Crews take the drone's tail off for transport by undoing one nut with their fingers, sometimes in gloves. Please design that nut.

Datum: the joint face between boom and tail. Ahead of it the boom's ferrule has a flange 32 mm in diameter and 5 thick, and then a 30 mm body over which the nut slides. Behind it the tail's socket has an outside thread, M34 × 1, 11 mm long. A 36 mm shoulder follows at 13.5 mm. An O-ring of 33 × 2 mm lies against that shoulder; the nut should squeeze it by about 15% when tight, so that vibration can't turn it.

In flight the tail bends the joint with 2.5 N·m. Dust and grit are normal. One per aircraft, 300 a year.

The nut pulls the ferrule's flange against the tail's socket. It is turned from 6061-T6 aluminium bar and anodised: light, and able to hold a fine thread that is used daily.

A 2.5 mm lip with a 30.3 mm bore slides over the 30 mm body and catches the flange by 0.85 mm all round. If the nut alone resisted the bending, the lip would carry about 2.5 / 0.032 = 78 N, which is small for that ring of metal.

Behind a 3 mm run-out the M34 × 1 thread reaches 7.3 mm past the joint face. Then the bore opens to 34.3 mm for 4.5 mm, which guides the nut on before the threads meet.

The nut ends 11.8 mm behind the joint face. The shoulder is at 13.5 mm, so the 2 mm O-ring is pressed to 1.7 mm, the 15% asked for. The outside is 37 mm in diameter and knurled for grip, with 0.5 mm chamfers.

The part in build123d (millimetres):

```python
"""Union nut. Knurled; its inside thread is M34 x 1."""

from build123d import *

COUPLING_THREAD = 34
FLANGE_T = 5
EDGE = 0.5
NUT_D = 37
NUT_BORE = 30.3
NUT_LIP = 2.5
NUT_END = 11.8
NUT_MOUTH = 34.3
NUT_MOUTH_L = 4.5


def turned(profile):
    """A round piece about z from its corners: diameter, z."""
    with BuildPart() as piece:
        with BuildSketch(Plane.XZ):
            Polygon(*[(d / 2, z) for d, z in profile], align=None)
        revolve(axis=Axis.Z)
    return piece.part


start = -FLANGE_T - NUT_LIP

result = turned([(NUT_BORE, start), (NUT_D - 2 * EDGE, start), (NUT_D, start + EDGE), (NUT_D, NUT_END - EDGE), (NUT_D - 2 * EDGE, NUT_END),
               (NUT_MOUTH, NUT_END), (NUT_MOUTH, NUT_END - NUT_MOUTH_L), (COUPLING_THREAD, NUT_END - NUT_MOUTH_L), (COUPLING_THREAD, -FLANGE_T), (NUT_BORE, -FLANGE_T)])
```
